Four upright rods keep the lowest stage of a robot's lift from twisting. They stand 125 mm from the lift's axis. Each stands in an 8 mm deep socket in the plate below and carries a ring on its top; from socket floor to ring is 698 mm. Plate and ring are fastened from their outer faces.

Each rod slides 600 mm through a flanged plain bush on the stage above. Bush and socket will follow your diameter, so take one from the standard linear shaft series.

At full reach the bush holds the rod 620 mm above the plate. The swivel drive's 500 N m peak then pushes each rod sideways with up to 1,000 N. With the lift resting on its buffers, each rod is pulled with 2.6 kN. Expect oil mist. Four per robot makes 80 a year.

Side load at full reach sets the diameter. The plate holds the foot square and the bush holds the rod nearly square, so the moment is about 1,000 x 620 / 2 = 310 N m. A 25 mm rod then sees about 210 MPa at its tapped foot. A 20 mm rod would see more than 390 MPa.

It is cut from hardened, ground and chromed shaft, which comes with the running surface a plain bush wants. The shop only faces it to 698 mm, turns the foot and taps both ends.

The foot is turned to 24.96 mm over 9 mm, so it enters the 8 mm socket without touching the ground surface above. Each end has an M10 thread 25 mm deep. At 2.6 kN the screw is stressed to 45 MPa. The side load asks far more of the foot's screw. The socket is too shallow to hold 310 N m, so the foot pries on its rim, 11.5 mm from the screw's axis, and the screw must hold at least 27 kN, or about 465 MPa. It has to be class 12.9, tightened to its full torque. The 1 mm chamfer at the top leads the rod into its bush.

CAD program (FreeCAD, mm):

```python
"""Guide rod."""

import FreeCAD as App
import Part
from FreeCAD import Vector

STAGE_T = 20
WRIST_Z = 2080
GUIDE_ROD_D = 25
ROD_RING_Z = 2790
ROD_SOCKET = 8
FIT_PLAY = 0.04
PITCH = {4: 0.7, 5: 0.8, 6: 1, 8: 1.25, 10: 1.5, 12: 1.75, 16: 2, 20: 2.5}
UP = Vector(0, 0, 1)
DOWN = Vector(0, 0, -1)


def bore(part, d, depth, places):
    """Flat-bottomed holes in the part, sunk from each (point, direction)."""
    return part.cut([Part.makeCylinder(d / 2, depth, point, way) for point, way in places])


def tap(part, d, depth, places):
    """Blind tapped holes: the thread, and the tap drill three pitches deeper."""
    part = bore(part, d, depth, places)
    return bore(part, round(d - PITCH[d] + 0.01, 1), depth + 3 * PITCH[d], places)


def turned(outline):
    """The half section of a round piece from (diameter, z, chamfer) corners."""
    corners = [Vector(d / 2, 0, z) for d, z, *_ in outline]
    points = []
    for i, corner in enumerate(corners):
        if len(outline[i]) == 3:
            edge = outline[i][2]
            for neighbour in (corners[i - 1], corners[(i + 1) % len(corners)]):
                points.append(corner + (neighbour - corner).normalize() * edge)
        else:
            points.append(corner)
    return Part.Face(Part.makePolygon(points + points[:1]))


ROD_Z = WRIST_Z + STAGE_T - ROD_SOCKET
d = GUIDE_ROD_D
long = ROD_RING_Z - ROD_Z
thread = 10
ends = 2
socket = True

foot = [(d - FIT_PLAY, 0, 1), (d - FIT_PLAY, ROD_SOCKET + 1), (d, ROD_SOCKET + 2)] if socket else [(d, 0, 1)]
section = turned([(0, 0), *foot, (d, long, 1), (0, long)])
piece = section.revolve(Vector(0, 0, 0), UP, 360)
piece = tap(piece, thread, 2.5 * thread, [(Vector(0, 0, 0), UP), (Vector(0, 0, long), DOWN)][:ends])

result = piece
Part.show(result)
```
